Two motor stators of a coaxial drone must be held back to back on a fixed 20 mm steel mast, and the cover round them needs four M2.5 fixing points at 45°, 135°, 225° and 315°, where its bosses end 37.1 mm from the axis at mid-height. Measured from that mid-plane, each stator (bore 30 mm, height 12 mm) starts at 7.5 mm, its coils overhang to 4.5 mm, and the inner ring of a 20 x 32 mm bearing waits at 24 mm on either side; three 2.2 mm leads leave the mast along +x and three along -x through slots 7.2 mm wide and 12 mm high, and the mast has a flat facing +y. The stack is clamped along the mast with 7.5 kN, each motor reacts up to 1.78 N m, and 150 are needed a year.

The carrier has to pass the clamp load from bearing to bearing while holding both stators true, so I turn it from 6061 as one body. Its ends are necks of 22.4 mm, which touch only the inner rings. The smallest ring, inside the end chamfer, is π(11.2² - 10.3²) = 61 mm², so 7.5 kN gives 123 MPa. Where the load steps out round the chamber I estimate 190 MPa in the corners, against a yield of 240.

The bore fits the mast only over 9.5 mm at each end. Between them a 26 mm chamber saves weight and leaves the leads room. Each stator sits on a 29.96 mm seat, with 0.02 mm a side for adhesive, against a 34 mm shoulder.

Four milled arms, 7 mm wide and 5 mm thick, reach out to the cover's screws and clear the coils by 2 mm. They lie on the diagonals, so the lead slots along x stay open. A radial M3 hole takes a set screw onto the mast's flat.

CAD program (CadQuery, mm):

```python
"""Stator carrier."""

import math
import cadquery as cq

LEAD = 0.4  # lead-in chamfer
PITCH = {2: 0.4, 2.5: 0.45, 3: 0.5, 4: 0.7, 5: 0.8}  # every screw in metal that has no locknut or nylon patch is set with threadlocker
DIAGONAL = (45, 135, 225, 315)
SPINE_D = 20
WINDOW_W, WINDOW_L = 7.2, 12  # ways for the motor leads, filled with silicone round them
NECK_R = 11.2  # all that bears on an inner ring
STATOR_BORE_R = 15
STATOR_LOW = 7.5
STATOR_H = 12
CARRIER_R, CARRIER_T, CARRIER_ARM_W, CARRIER_SHOULDER_R = 37, 5, 7, 17
CARRIER_CHAMBER_R, CARRIER_CHAMBER_L = 13, 29  # the carrier's bore bears on the spine at its two ends
BELL_WEB = 24
GLUE = 0.02  # gap a side in a bonded seat
CORNER_R = 3.2


def turned(points):
    """A round piece from its half section (r, z)."""
    return cq.Workplane("XZ").polyline(points).close().revolve(360, (0, 0, 0), (0, 1, 0))


def tapped(d, depth):
    """A blind tapped hole along -z, with its deeper core hole."""
    core, deep = (d - PITCH[d]) / 2, depth + 2 * PITCH[d]
    return turned([(0, 0.5), (d / 2, 0.5), (d / 2, -depth), (core, -depth), (core, -deep), (0, -deep - 0.6 * core)])


def lead_window(z):
    """The motor leads' way out of the mast, z being the height of the slot's middle."""
    return cq.Workplane("YZ").center(0, z).slot2D(WINDOW_L, WINDOW_W, 90).extrude(CARRIER_R, both=True)


def carrier_arms():
    arms = cq.Workplane("XY").cylinder(2 * BELL_WEB, CARRIER_SHOULDER_R + 0.5)
    for angle in DIAGONAL[:2]:
        arm = cq.Workplane("XY").box(3 * CARRIER_R, CARRIER_ARM_W, 2 * BELL_WEB)
        arms = arms.union(arm.rotate((0, 0, 0), (0, 0, 1), angle))

    def inner_corner(edge):
        c = edge.Center()
        return math.hypot(c.x, c.y) < CARRIER_R and min(abs(c.x), abs(c.y)) > 1

    return arms.edges("|Z").filter(inner_corner).fillet(CORNER_R)


def carrier_profile():
    seat, end, land = STATOR_BORE_R - GLUE, STATOR_LOW + STATOR_H, CARRIER_CHAMBER_L / 2
    half = [
        (CARRIER_CHAMBER_R, land),
        (SPINE_D / 2, land),
        (SPINE_D / 2, BELL_WEB - 0.3),
        (SPINE_D / 2 + 0.3, BELL_WEB),
        (NECK_R, BELL_WEB),
        (NECK_R, end),
        (seat - LEAD, end),
        (seat, end - LEAD),
        (seat, STATOR_LOW),
        (CARRIER_SHOULDER_R, STATOR_LOW),
        (CARRIER_SHOULDER_R, CARRIER_T / 2),
        (CARRIER_R, CARRIER_T / 2),
    ]
    return half + [(r, -z) for r, z in reversed(half)]


carrier = turned(carrier_profile()).intersect(carrier_arms()).cut(lead_window(0))

arm_hole = tapped(2.5, 6).rotate((0, 0, 0), (0, 1, 0), 90).translate((CARRIER_R, 0, 0))
for angle in DIAGONAL:
    carrier = carrier.cut(arm_hole.rotate((0, 0, 0), (0, 0, 1), angle))

side_hole = cq.Workplane("XZ", origin=(0, CARRIER_SHOULDER_R, 0)).circle(3 / 2).extrude(11, both=True)
carrier = carrier.cut(side_hole)

result = carrier
```
